The front pipe of a van's particulate filter seals against the exhaust ahead of it, carries two sensors and takes the filter's hanger. Positions run from the plane of its mouth.

- The mouth seats on a ball-shaped ring of 34.8 mm radius, centred on the axis 7.5 mm ahead of the plane. A clamp grips a mouth 71 mm across outside.
- Hanger saddles for a 60 mm pipe sit from 35 to 67 mm.
- Two sensor bosses, each with an 8.7 mm spigot, stand at 51 mm, 38 degrees to either side of straight down.
- A cone's collar, 60.4 mm inside, starts at 92 mm; the pipe ends within the cone at 102 mm.
- At least 50 mm clear inside.
- Bending of 62 N m at the collar; 0.6 bar; gas up to 650 °C; road salt.
- 3,000 needed yearly.

Saddles and collar ask for 60 mm outside, which is a stock tube size. I take welded 430Ti stainless tube with a 1.5 mm wall, sawn and trimmed to 102 mm. The bore is 57 mm, and 62 N m over a section modulus of 3,930 mm³ gives 16 MPa.

The mouth is formed from the tube itself, cupped by a ball punch in a die, so no flange has to be welded on. Its inner face follows the sealing ring's 34.8 mm ball. At the rim the tube stretches by about 19%, which this steel takes in one stroke. A 10 mm outer radius blends the cup into the straight pipe, and the blend ends about 16 mm from the mouth.

The two ports are 9 mm, giving the spigots 0.3 mm of play. Their edges lie 30 mm behind the flare, so forming doesn't pull them out of shape. They are drilled in a jig that sets their angle.

The model, in FreeCAD:

```python
"""Inlet pipe. z runs with the gas from the mouth, and y points down."""

from math import cos, radians, sin, sqrt, tan
import FreeCAD as App
import Part
from FreeCAD import Vector

WALL = 1.5
PIPE_D = 60                                     # outside, to fit the hanger's saddles and the cone's collar
FLARE_D, FLARE_ANGLE, FLARE_R = 71, 12, 10      # ball seat for the sealing ring of the exhaust ahead: mouth, slope there, blend
SHELL_Y = 144
NECK_L = 10
INLET_CONE = (60, 55, 20)                       # length, half angle, shoulder radius
SKIRT_LAP = 8
PORT_D = 9
BOSS_ANGLE = 38                                 # each side of straight down
YOKE_Y = 35
YOKE_W = 32
INLET_CONE_Y = SHELL_Y + SKIRT_LAP - INLET_CONE[0]
INLET_L = INLET_CONE_Y + NECK_L
BOSS_Y = YOKE_Y + YOKE_W / 2


def port(at, angle):
    """On a pipe's skin, looking outward, at this angle from straight down."""
    way = Vector(sin(radians(angle)), cos(radians(angle)), 0)
    return way * (PIPE_D / 2) + Vector(0, 0, at), way


INLET_PORTS = [port(BOSS_Y, BOSS_ANGLE), port(BOSS_Y, -BOSS_ANGLE)]


def bell(inset=0):
    """The solid inside the inlet pipe's outer face, or inside a face inset from it. The mouth is at z = 0."""
    r, ball = PIPE_D / 2 - inset, FLARE_D / 2 / cos(radians(FLARE_ANGLE)) - inset
    centre = -FLARE_D / 2 * tan(radians(FLARE_ANGLE))
    mouth = Vector(sqrt(ball ** 2 - centre ** 2), 0, 0)
    waist = Vector(r, 0, centre + sqrt(ball ** 2 - r ** 2))
    middle = Vector(sqrt(ball ** 2 - (waist.z / 2 - centre) ** 2), 0, waist.z / 2)
    sides = Part.makePolygon([waist, Vector(r, 0, INLET_L), Vector(0, 0, INLET_L), Vector(0, 0, 0), mouth])
    seat = Part.Arc(mouth, middle, waist).toShape()
    profile = Part.Face(Part.Wire(sides.Edges + [seat]))
    solid = profile.revolve(Vector(0, 0, 0), Vector(0, 0, 1), 360)
    neck = Vector(0, 0, waist.z)
    edge = min(solid.Edges, key=lambda e: e.CenterOfMass.distanceToPoint(neck))
    return solid.makeFillet(FLARE_R + inset, [edge])


pipe = bell().cut(bell(WALL))
for point, way in INLET_PORTS:
    pipe = pipe.cut(Part.makeCylinder(PORT_D / 2, 2 * WALL, point, way * -1))

result = pipe
Part.show(result)
```
